- Upright wall in a bench refrigeration cabinet. It carries the electrical controls on its front and screens them from the warm air round the compressor behind.
- Datum: rear plane of the rails, top of the cabinet floor, cabinet centre plane.
- Two 250 mm top-hat rails, with 4.5 mm holes 37 mm left and 163 mm right of centre, at heights 82.5 and 230.5 mm. Rails and controls weigh about 2.8 kg.
- Floor: 4.5 mm holes 14 mm behind the datum, at 25, 125 and 190 mm right. They are reached from below; nothing else holds the wall.
- Two cable grommets for 22 mm holes in 2 mm sheet: 180 mm right, 22.5 mm up; 45 mm left, 145.5 mm up.
- Room: 216 mm to the right, 69 mm to the left, 326 mm high, 24 mm behind the datum.
- Dry indoor air. 120 a year.

The wall has to hold 2.8 kg of controls while fixed only along its foot. I make it from 2 mm galvanised steel, laser cut and bent, which needs no dedicated tooling at 120 a year.

- **Stiffness:** a flat sheet 317 mm high would sway on three screws. Both upright edges are therefore folded back by 22 mm. The folds point rearward, so the front stays flat for the rails, and they end 2 mm short of the room limit.
- **Foot:** a third 22 mm flange lies on the floor. Notches of 6 mm at the lower corners keep the three folds from running into each other.
- **Screws:** M4 clinch nuts sit in the foot and behind the rails. Every screw then goes in from the open side, with no loose nut to hold.
- **Screening:** at 281 mm wide, the wall fills all but a few millimetres between its neighbours, so most of the compressor's warm air stays behind it.
- **Cables:** they cross only through the two grommet holes.

CAD program (CadQuery, mm):

```python
"""Partition, drawn in its place in the cabinet: x runs rearward, y to the left, z up.

The brief's datum lies at x = 205, y = 0, z = 17.5.
"""

import cadquery as cq

CLINCH = {4: (5.4, 7.9), 5: (6.4, 8.7)}  # shank and body of a clinch nut

FOOT_H = 15
BASE_T, THICK = 2.5, 2  # steel sheet
FLOOR = FOOT_H + BASE_T
RELIEF = 6
WALL_X, WALL_Y, WALL_TOP, WALL_LIP = 205, (-213, 68), 335, 22
RAIL_Y = 62
RAIL_L = 250
RAIL_Z = (248, 100)
GROMMETS, GROMMET_D = [(-180, 40), (45, 163)], 22
BOLTED = {
    "wall": [(WALL_X + 14, y) for y in (-190, -125, -25)],
    "rails": [(y, z) for z in RAIL_Z for y in (RAIL_Y - 25, RAIL_Y - RAIL_L + 25)],
}

right, left = WALL_Y
width = left - right

# upright sheet with a lip bent along each side
side_h = WALL_TOP - FLOOR - RELIEF
sides = (
    cq.Workplane("XY", origin=(WALL_X, right, FLOOR + RELIEF))
    .box(WALL_LIP, width, side_h, centered=False)
    .edges("|Z and <X")
    .fillet(2 * THICK)
)
sides_inside = (
    cq.Workplane("XY", origin=(WALL_X + THICK, right + THICK, FLOOR + RELIEF))
    .box(WALL_LIP, width - 2 * THICK, side_h, centered=False)
    .edges("|Z and <X")
    .fillet(THICK)
)

# the same sheet with its foot, relieved at both corners
foot_w = width - 2 * RELIEF
foot = (
    cq.Workplane("XY", origin=(WALL_X, right + RELIEF, FLOOR))
    .box(WALL_LIP, foot_w, WALL_TOP - FLOOR, centered=False)
    .edges("|Y and <X and <Z")
    .fillet(2 * THICK)
)
foot_inside = (
    cq.Workplane("XY", origin=(WALL_X + THICK, right + RELIEF, FLOOR + THICK))
    .box(WALL_LIP, foot_w, WALL_TOP - FLOOR, centered=False)
    .edges("|Y and <X and <Z")
    .fillet(THICK)
)

wall = sides.cut(sides_inside).union(foot.cut(foot_inside))

# holes for clinch nuts and grommets
foot_holes = (
    cq.Workplane("XY", origin=(0, 0, FOOT_H))
    .pushPoints(BOLTED["wall"])
    .circle(CLINCH[4][0] / 2)
    .extrude(BASE_T + 2 * THICK)
)
rail_holes = (
    cq.Workplane("YZ", origin=(WALL_X - 1, 0, 0))
    .pushPoints(BOLTED["rails"])
    .circle(CLINCH[4][0] / 2)
    .extrude(2 * THICK)
)
grommet_holes = (
    cq.Workplane("YZ", origin=(WALL_X - 1, 0, 0))
    .pushPoints(GROMMETS)
    .circle(GROMMET_D / 2)
    .extrude(2 * THICK)
)

result = wall.cut(foot_holes).cut(rail_holes).cut(grommet_holes)
```
